On this mower the engine stands above the deck plate, with a belt running beneath it to an alternator. The part wanted carries both and keeps grass away from the belt.

Datum: the crankshaft's axis and the deck's top.
- Engine foot: 32 mm up, with a 55 mm boss 5 mm deep below it. Three M8 bolts from below on a 203 mm circle, one straight ahead.
- Alternator: same height, axis 178 mm behind, sliding 15 mm either way to tension the belt. Two M8 bolts from below, 68 mm to each side. Its 60 mm pulley hangs below and must pass through from above.
- Engine pulley: 94 mm across, its boss up to 25 mm high.
- Deck: open under both pulleys and the belt, and under each M8 bolt for a socket wrench. A plate screwed on from below, with a hole for the blade drive, closes the opening under the belt.
- A cover closes the rear end: four M4 screws, 97 mm to each side, 175 and 233 mm behind.

Engine torque is 14 N·m; allow ten times that for a blade strike. 300 a year.

A shallow box without floor or rear wall does both jobs: its top carries the machines, and its walls shut the belt in. I fold it from one sheet of 4 mm S235, down at both sides and at the front, and weld the lower edges to the deck. Gaps at the front corners let the three folds be made without clashing. Each is 11 mm across and as high as the wall, and would let grass in to the belt, so a piece of 12 mm square bar, 32 mm long, is welded upright into each corner. Grass also comes up through the deck's five wrench openings, 22 mm wide, which the plate below leaves wholly or partly open. They reach 113 mm from the crankshaft's axis and 81 mm from the alternator's, so I ask the plate's designer for round ends of 120 and 90 mm radius about these axes, with straight sides between. The plate must go on after the bolts are tightened.

The top's underside is 28 mm above the deck, 3 mm over the pulley's boss. The box is 230 mm wide and 380 mm long, so each of the three engine bolts lies about 23 mm inside a wall and the top hardly bends. A blade strike puts 140 / 0.1015 / 3 = 460 N across each bolt.

A 56 mm hole takes the engine's boss. The alternator gets three slots of equal travel, 30 mm: two for its bolts, and a 64 mm wide one for its pulley. Four millimetres of sheet also give the cover's M4 screws a thread one diameter long.

CAD program (build123d, mm):

```python
"""Engine pedestal. Z = 0 is the deck's top and the front is at -Y; the crankshaft's axis stands at X = 0, Y = -95 (ENGINE_Y)."""

import math
from functools import cache
from build123d import *

SIDES = {"left": 1, "right": -1}
CLEAR = {3: 3.4, 4: 4.5, 5: 5.5, 6: 6.6, 8: 9, 10: 11}  # ISO 273 medium holes
DECK_T = 4
ENGINE_Y = -95
PEDESTAL_H, PEDESTAL_W, PEDESTAL_FRONT, PEDESTAL_REAR = 32, 230, -224, 156  # houses the belt
ENGINE_PCD = 203
ENGINE_BOLTS = [(ENGINE_PCD / 2 * math.cos(math.radians(a)), ENGINE_PCD / 2 * math.sin(math.radians(a))) for a in (30, 150, 270)]
ALTERNATOR_Y, ALTERNATOR_EAR, BELT_SLOT = 83, 68, 30  # slid forward, the alternator lets the belt over the pulleys' rims
SMALL_PULLEY_D = 60
COVER_W = 168
COVER_SCREWS = [(side * (COVER_W / 2 + 13), y) for side in SIDES.values() for y in (80, 138)]


def folded_section(points, t, r):
    """Section of a sheet whose one face runs through the points, with the metal to the left and an inside radius r at each bend."""
    corners = [Vector(p) for p in points]
    ways = [(b - a).normalized() for a, b in zip(corners, corners[1:])]
    lefts = [Vector(-w.Y, w.X) for w in ways]
    mitres = [lefts[0], *((a + b) / (1 + a.dot(b)) for a, b in zip(lefts, lefts[1:])), lefts[-1]]
    others = [c + m * t for c, m in zip(corners, mitres)]
    with BuildSketch() as section:
        Polygon(*[(p.X, p.Y) for p in corners + others[::-1]], align=None)
        for k in range(1, len(corners) - 1):
            inside, outside = (others[k], corners[k]) if ways[k - 1].cross(ways[k]).Z > 0 else (corners[k], others[k])
            fillet(section.vertices().sort_by_distance(inside)[0], r)
            fillet(section.vertices().sort_by_distance(outside)[0], r + t)
    return section.sketch


@cache
def make_engine_pedestal():
    half, zone = PEDESTAL_W / 2, 2 * DECK_T
    with BuildPart() as pedestal:
        channel = folded_section([(half, 0), (half, PEDESTAL_H), (-half, PEDESTAL_H), (-half, 0)], DECK_T, DECK_T)
        extrude(Plane.XZ.offset(-PEDESTAL_REAR) * channel, PEDESTAL_REAR - PEDESTAL_FRONT - zone - DECK_T, dir=(0, -1, 0))
        apron = folded_section([(PEDESTAL_FRONT + 20, PEDESTAL_H), (PEDESTAL_FRONT, PEDESTAL_H), (PEDESTAL_FRONT, 0)], DECK_T, DECK_T)
        extrude(Plane.YZ * apron, half - zone - DECK_T, both=True)
        bar = zone + DECK_T  # square bar, welded upright into each front corner, keeps grass off the belt
        with Locations(*[(side * (half - bar / 2), PEDESTAL_FRONT + bar / 2) for side in SIDES.values()]):
            Box(bar, bar, PEDESTAL_H, align=(Align.CENTER, Align.CENTER, Align.MIN))
        with BuildSketch(Plane.XY.offset(PEDESTAL_H)):
            with Locations((0, ENGINE_Y)):
                Circle(28)
                with Locations(*ENGINE_BOLTS):
                    Circle(CLEAR[8] / 2)
            with Locations((0, ALTERNATOR_Y)):
                SlotCenterToCenter(BELT_SLOT, SMALL_PULLEY_D + 4, rotation=90)
                with Locations((ALTERNATOR_EAR, 0), (-ALTERNATOR_EAR, 0)):
                    SlotCenterToCenter(BELT_SLOT, CLEAR[8], rotation=90)
            with Locations(*COVER_SCREWS):
                Circle(4 / 2)
        extrude(amount=-DECK_T, mode=Mode.SUBTRACT)
    return pedestal.part


result = make_engine_pedestal()
```
